This piece closes the mower's front and guides its bumper. Datum: ground under the drive axle, x aft, z up.

- Housing behind: screw holes at y ±80, z 168, on a face at x -104.4, driven from inside; two screw bosses at y ±70, z 75, ending at x -117. Its body, y ±157 and from z 64 up, reaches into this piece; its flange, from z 186 up with screw bosses down to z 176, reaches out to x -128 and y ±181. Clear both.
- Bumper: three 7.96 mm plungers at y 0 and ±102, z 103, stroke 10 mm, clipped at x -126. Their 13 mm springs push on x -147; 19 mm horns stop there. The bar must slew a little.
- Camera band in front, on x -150: screws at y ±45 and ±105, z 152; camera window y ±26, z 138 to 172.
- Stay inside y ±193 (wheels), z 50 to 190, and behind x -170. Keep the battery hatch free from below: x above -100, y within ±95.

People lift the bumper with 100 N at x -220. Hosed down. 20,000 a year.

It is one PP-GF30 moulding with walls of about 3 mm, drawn off forward, because the plungers, screws and window all point that way.

Lifting with 100 N at x -220 acts 73 mm ahead of the guides. Over their 21 mm length that presses with about 350 N at the rear end, or 116 N each if three share it. So the guides are 14 mm posts behind the front wall.

Their bores are 8.2 mm at the rear and flare sideways to 10.6 mm at the mouth, which lets the bar slew. The outer two have 0.4 mm more side play, so only the middle one locates the bar.

A shallow recess with its floor at x -147 takes the springs and stops the horns. Rings 21.4 mm inside stand forward round them and cover the gap.

The upper posts take screws from inside the housing. The lower screws sit in wells reached from the front. The underside is cut away round the battery hatch.

The model, in CadQuery:

```python
"""Nose."""

from math import radians, tan
import cadquery as cq

WALL = 3  # covers and housings
CORNER_R = WALL / 2
CHIN_SCREWS = [(y, 152) for y in (-105, -45, 45, 105)]
NOSE = [(-150, 114, 61, 126, 78), (-136, 128, 60, 143, 89), (-117, 144, 59, 162, 118), (-97, 157, 58, 179, 148), (-79, 162, 57, 185, 153), (-60, 165.5, 56, 189, 154)]
NOSE_X, NOSE_TOP = NOSE[0][0], 185
RECESS, RECESS_X = [(117, 86), (121, 119), (-121, 119), (-117, 86)], -147
NOSE_HIGH_SCREWS, NOSE_LOW_SCREWS = [(y, 168) for y in (-80, 80)], [(y, 75) for y in (-70, 70)]
NOSE_LOW_SEAT = -120
SUPPORT_Y = (-102, 0, 102)
SUPPORT_Z = 103
RING_X = -160
GUIDE_X = -126
GUIDE_BORE, GUIDE_PLAY, GUIDE_MOUTH = 8.2, 0.4, 10.6  # the guides flare sideways, so that a knock on a corner can slew the bar
TUB_X = (-104, 432)
TUB_DRAFT = 1.5
RIM_Z = 190
BAY_X = -57
BAY_SIZE = (58, 174)
BAY_COVER = (BAY_SIZE[0] + 28, BAY_SIZE[1] + 16, 6)  # width, length and corner
PILOT = {2.2: 1.7, 2.9: 2.3, 3.5: 2.8, 4.2: 3.3}
CLEAR = {2.2: 2.5, 2.9: 3.3, 3.5: 4, 4.2: 4.8}
BOSS = {2.2: 5, 2.9: 6.4, 3.5: 7.6, 4.2: 9}


def slope(angle):
    return tan(radians(angle))


def flip(point):
    x, y, *z = point
    return (x, -y, *z)


def drafted(plane, points, radius, wide, narrow, draft=1, inset=0):
    """A prism that has the outline at the height 'wide' and tapers toward the height 'narrow'."""
    return (
        cq.Workplane(plane)
        .workplane(offset=wide)
        .polyline(points)
        .close()
        .offset2D(-radius)
        .offset2D(radius - inset)
        .extrude(narrow - wide, taper=draft)
    )


def turned(places, *points):
    """A profile of (radius, x) turned about an axis along X, at each of the places."""
    solid = cq.Workplane("XZ").polyline(points).close().revolve(360, (0, 0, 0), (0, 1, 0)).val()
    return cq.Workplane("YZ").pushPoints(places).eachpoint(lambda loc: solid.moved(loc), True)


def peg(d, root, tip, places, draft=1):
    """Drafted round posts, or holes, that are d across at their tips."""
    return turned(places, (0, root), (d / 2 + abs(tip - root) * slope(draft), root), (d / 2, tip), (0, tip))


def rod(d, x0, x1, places):
    return cq.Workplane("YZ", origin=(x0, 0, 0)).pushPoints(places).circle(d / 2).extrude(x1 - x0)


def pilot(screw, mouth, floor, places):
    """The cored holes for screws that form their thread, with a lead-in."""
    r, way = PILOT[screw] / 2, 1 if floor > mouth else -1
    return turned(places, (0, mouth), (r + 0.5, mouth), (r + 0.05, mouth + 0.5 * way), (r + 0.05 - abs(floor - mouth) * slope(0.55), floor), (0, floor))


def nose_body(inset=0):
    """The black nose as one solid, open upward."""
    sections = [[(x + inset * 0.85, y, z) for y, z in ((y0 - inset * 0.7, z0 + inset), (y1 - inset * 0.9, z1 + inset * 0.3), (y1 - inset * 0.9, 230 + inset))] for x, y0, z0, y1, z1 in NOSE]
    wires = [cq.Wire.makePolygon([*half, *(flip(p) for p in half[::-1])], close=True) for half in sections]
    return cq.Workplane(obj=cq.Solid.makeLoft(wires))


def over_nose():
    return (
        cq.Workplane("XY")
        .box(300, 600, 100, centered=(False, True, False))
        .translate((-100, 0, 0))
        .rotate((0, 0, 0), (0, 1, 0), 1.5)
        .translate((NOSE_X, 0, NOSE_TOP))
    )


def tub_front(z):
    return TUB_X[0] + (RIM_Z - z) * slope(TUB_DRAFT)


def plunger_guide(at):
    """The outer guides have more side play, so that only the middle one locates the bar."""
    return (
        cq.Workplane("YZ", origin=(GUIDE_X, *at))
        .ellipse((GUIDE_BORE + GUIDE_PLAY * bool(at[0]) + 0.02) / 2, GUIDE_BORE / 2)
        .workplane(offset=RECESS_X - GUIDE_X)
        .ellipse(GUIDE_MOUTH / 2, (GUIDE_BORE + 0.44) / 2)
        .loft(ruled=True)
    )


back, inside = tub_front(NOSE_HIGH_SCREWS[0][1]) - 1, NOSE_X + WALL * 0.85
supports = [(y, SUPPORT_Z) for y in SUPPORT_Y]

nose = nose_body().cut(over_nose()).cut(nose_body(WALL))
# the inside corners all start at the inner front face; the rim stays sharp
nose = (
    nose.edges()
    .filter(lambda e: abs(e.BoundingBox().xmin - inside) < 0.5 and e.BoundingBox().zmin < 170)
    .fillet(CORNER_R)
)

# the recess with its three rings, and the plungers' guides behind them
nose = (
    nose.union(drafted("YZ", RECESS, 7, inside - 1, RECESS_X + WALL, 2, -2.5))
    .cut(drafted("YZ", RECESS, 7, NOSE_X - 1, RECESS_X, 3))
    .union(peg(25.5, RECESS_X + 1, RING_X, supports))
    .union(peg(14, RECESS_X + 1, GUIDE_X, supports))
    .cut(peg(21.4, RING_X - 1, RECESS_X, supports))
)
for at in supports:
    nose = nose.cut(plunger_guide(at))

# posts and wells for the screws to the tub
nose = nose.union(peg(BOSS[4.2], inside - 1, back, NOSE_HIGH_SCREWS)).union(peg(14.5, inside - 1, NOSE_LOW_SEAT + WALL, NOSE_LOW_SCREWS))
# the feet of the posts and guides
nose = (
    nose.edges("%CIRCLE")
    .filter(lambda e: e.IsClosed() and any(abs(e.Center().x - x) < 0.01 for x in (inside, RECESS_X + WALL)))
    .fillet(0.5)
)
nose = (
    nose.cut(pilot(4.2, back, back - 14, NOSE_HIGH_SCREWS))
    .cut(peg(4.5, NOSE_X - 1, back - 17, NOSE_HIGH_SCREWS))
    .cut(peg(9.5, NOSE_X - 1, NOSE_LOW_SEAT, NOSE_LOW_SCREWS))
    .cut(rod(CLEAR[4.2], NOSE_LOW_SEAT - 1, NOSE_LOW_SEAT + 4, NOSE_LOW_SCREWS))
    .cut(rod(CLEAR[3.5], NOSE_X - 1, inside + 1, CHIN_SCREWS))
    .cut(drafted("XY", [(BAY_X - BAY_COVER[0] / 2 - 2, -114), (0, -118), (0, 118), (BAY_X - BAY_COVER[0] / 2 - 2, 114)], 6, 40, 70, 0))  # clears the battery's cover
    .cut(drafted("YZ", [(-26, 138), (26, 138), (26, 172), (-26, 172)], 5, NOSE_X - 1, inside + 1))
)

result = nose
```
